- Houses the control board of an uncrewed boat, inside its closed equipment bay.
- Board: 100 x 160 x 1.6 mm, with four holes on 90 x 150 mm for 2.9 x 9.5 mm tapping screws. Solder tails stand out below it.
- A separate 3 mm lid carries eight cable sockets and is held by four of the same screws. The sockets' nuts and pigtails, and the relay on the board, need about 55 mm between board and lid.
- The box stands on a 3 mm aluminium rack and is fixed from below by two 4.2 x 11 mm tapping screws, 50 mm apart across the rack, under the board.
- Room on the rack: 145 mm across, and 104 mm one way and 115 mm the other from the screws' line.
- Damp air, vibration, slams of 5 g; no standing water.
- 20 a year.

Twenty boxes a year do not pay for a mould, and the box needs posts at three heights. Printing it from PA12 powder gives all of them in one piece, with no tool and no supports to remove.

The box is 124 x 192 x 70 mm outside, with 3 mm walls and floor. Four 7 mm posts hold the board 10 mm above the floor, clear of its solder tails, and leave 55 mm from its top to the lid. Four 10 mm posts in the corners, on 112 x 180 mm, run to full height for the lid screws. They clear the board's corners by more than 6 mm.

The rack screws come up under the board, so their two 11 mm posts stop 4.5 mm below it. The screws reach 8 mm into them and end 5 mm below the board. Its solder tails need these gaps: a common 3.5 mm pin stands 1.9 mm out below the board, and clears the posts by 2.6 mm and the screws, which are joined to the metal rack, by 3.1 mm. With the board 3 mm lower, such a pin above a post would strike the plastic or come within 0.1 mm of the screw. Those 3.3 mm pilot holes run right through, so the screws have to stay in to close them.

All other screw holes are blind 2.3 mm pilots.

The model, in FreeCAD:

```python
"""Control box."""

import FreeCAD as App
import Part
from FreeCAD import Vector

RACK_GRID = (50, 20)
BOARD_T = 1.6
BOARD_HOLES = (90, 150)
BOARD_LIFT = 13
TAIL_ROOM = 4.5  # keeps the board's solder tails off the rack posts and their screws
BOX_SIZE = (124, 192, 70)
BOX_WALL = 3
BOX_LID_HOLES = (112, 180)
PILOT_D = 3.3


def grid(place, dx, dy, nx=2, ny=2):
    return [place + Vector(dx * (i - (nx - 1) / 2), dy * (j - (ny - 1) / 2), 0) for i in range(nx) for j in range(ny)]


def rounded_box(length, width, height, radius, z=0):
    box = Part.makeBox(length, width, height, Vector(-length / 2, -width / 2, z))
    return box.makeFillet(radius, [e for e in box.Edges if e.BoundBox.ZLength > height / 2])


def holes(places, d, depth):
    """Cutters that reach depth above and below each place."""
    return [Part.makeCylinder(d / 2, 2 * depth, place - Vector(0, 0, depth)) for place in places]


BOX_FIXINGS = grid(Vector(), RACK_GRID[0], 0, 2, 1)
BOARD_SCREWS = grid(Vector(0, 0, BOARD_LIFT + BOARD_T), *BOARD_HOLES)
LID_SCREWS = grid(Vector(0, 0, BOX_SIZE[2] + BOX_WALL), *BOX_LID_HOLES)

part = rounded_box(*BOX_SIZE, 6)
part = part.cut(rounded_box(BOX_SIZE[0] - 2 * BOX_WALL, BOX_SIZE[1] - 2 * BOX_WALL, BOX_SIZE[2], 6 - BOX_WALL, BOX_WALL))

posts = []
for places, d, height in ((BOARD_SCREWS, 7, BOARD_LIFT), (LID_SCREWS, 10, BOX_SIZE[2]), (BOX_FIXINGS, 11, BOARD_LIFT - TAIL_ROOM)):
    for place in places:
        posts.append(Part.makeCylinder(d / 2, height, Vector(place.x, place.y, 0)))
part = part.multiFuse(posts).removeSplitter()

part = part.cut(holes(BOARD_SCREWS + LID_SCREWS, 2.3, 10) + holes(BOX_FIXINGS, PILOT_D, BOARD_LIFT))

result = part.removeSplitter()
Part.show(result)
```
